A bearing hub on the outside of a robot arm needs its open end closed against dust and water jets. The hub is bored 89.98 mm and its outer face is 114 mm across; inside, a 62 mm washer lies from 17 to 10 mm below that face, and the head of its M12 screw stands 2 mm proud of the face. The hub turns slowly round the screw, the cover carries no load but must survive knocks, and 600 are needed a year.

Since the screw's head stands 2 mm proud, a flat disc won't do. The cap is hollow instead, with its floor 4 mm above the hub's face, so the head turns 2 mm clear.

It holds by a press fit alone: a spigot 10 mm long with 0.1 mm of nominal interference in the bore. No screws means no threads in the hub and no extra leak paths. The spigot is bored 82 mm, leaving a 4 mm wall and 10 mm round the washer, and it ends level with the washer's outer side.

A rim of 112 mm seats on the hub's face and stops the cap at its depth. The floor is 4 mm thick, enough for knocks. I turn it from S355 bar in one simple shape and paint it, as it sits outside.

The model, in CadQuery:

```python
"""Link cap. The hub's outer face lies at z = 315, and +z points out of the hub."""

import cadquery as cq

LEAD_IN = 1
PRESS = 0.04
LINK_OUT = 315

hub_face = cq.Workplane("XY", origin=(0, 0, LINK_OUT))
flange = hub_face.circle(112 / 2).extrude(8).edges("%CIRCLE").chamfer(LEAD_IN)
spigot = hub_face.circle(90 / 2 + PRESS).extrude(-10).faces("<Z").edges().chamfer(LEAD_IN)

# A flat-bottomed bore, open at the spigot's end
hollow = cq.Workplane("XY", origin=(0, 0, LINK_OUT - 10)).circle(82 / 2).extrude(14)

result = flange.union(spigot).cut(hollow)
```
